Along one edge of a robot's stand, loose plant cables need a channel that stays open for adding more.

- Two trays hang end to end on the vertical edge of a 25 mm deck, over a length of 2,402 mm with a 2 mm gap between them.
- Each has four M6 threads in the deck's edge, 12 mm below its top face, 150, 450, 750 and 1,050 mm from the tray's end.
- Cables: about 5 kg a metre, laid in from above and tied at intervals.
- The tray may stand out 80 mm from the deck's edge.
- Indoors, in wood dust; cable jackets must not be cut.
- Screws must be reachable from the outside with the tray in place.
- 400 a year.

About 6 kg of cable on each length is a light load, so folded sheet will do: 1.5 mm galvanised steel, laser-cut and bent to a channel 62 wide and 52 high, open at the top. Two lengths of 1,200 with the 2 mm gap fill the run.

The outer wall has twelve slots of 44 × 18 mm at 100 mm pitch. They take cable ties. Four of them also lie exactly opposite the 7 mm fixing holes in the inner wall, so an M6 screw and its key pass straight through. Slots and holes share one height, 30 mm above the tray's underside.

Cables are dragged over the top rims and through the slots, so those edges are broken by 0.3 mm. Cables also lie on the tray's two ends, at the gap and where they leave the run, and a sharp end could cut a jacket there. So both ends are broken by 0.3 mm too, inside and outside, along floor and walls. The zinc coating replaces paint, which ties and cables would rub off. The bends have a 2 mm inside radius.

The part in CadQuery (millimetres):

```python
"""Cable tray."""

import cadquery as cq

EDGE_BREAK = 0.3
TRAY_L = 1200
TRAY_W = 62
TRAY_H = 52
TRAY_T = 1.5
TRAY_BEND = 2
TRAY_PITCH = 100
TRAY_SLOTS, TRAY_SLOT, TRAY_SLOT_Z = [TRAY_PITCH * (k + 0.5) for k in range(TRAY_L // TRAY_PITCH)], (44, 18), 30
TRAY_FIXINGS = TRAY_SLOTS[1::3]

inside = (
    cq.Workplane("XY")
    .box(TRAY_L, TRAY_W - 2 * TRAY_T, TRAY_H - TRAY_T, centered=False)
    .edges("|X and <Z")
    .fillet(TRAY_BEND)
    .translate((0, TRAY_T, TRAY_T))
)
tray = (
    cq.Workplane("XY")
    .box(TRAY_L, TRAY_W, TRAY_H, centered=False)
    .edges("|X and <Z")
    .fillet(TRAY_BEND + TRAY_T)
    .cut(inside)
)
tray = tray.cut(
    cq.Workplane("XZ")
    .pushPoints([(u, TRAY_SLOT_Z) for u in TRAY_SLOTS])
    .slot2D(*TRAY_SLOT)
    .extrude(-TRAY_T)
)

slots = tray.faces("|Y").edges(
    cq.selectors.BoxSelector(
        (1, -1, TRAY_SLOT_Z - TRAY_SLOT[1] / 2 - 1),
        (TRAY_L - 1, TRAY_T + 1, TRAY_SLOT_Z + TRAY_SLOT[1] / 2 + 1),
    )
)
ends = tray.faces("<X or >X or >Z").edges()  # cables lie on them too
tray = tray.newObject([*slots.vals(), *ends.vals()]).chamfer(EDGE_BREAK)

tray = tray.cut(
    cq.Workplane("XZ", origin=(0, TRAY_W, 0))
    .pushPoints([(u, TRAY_SLOT_Z) for u in TRAY_FIXINGS])
    .circle(7 / 2)
    .extrude(2 * TRAY_T)
)

result = tray
```
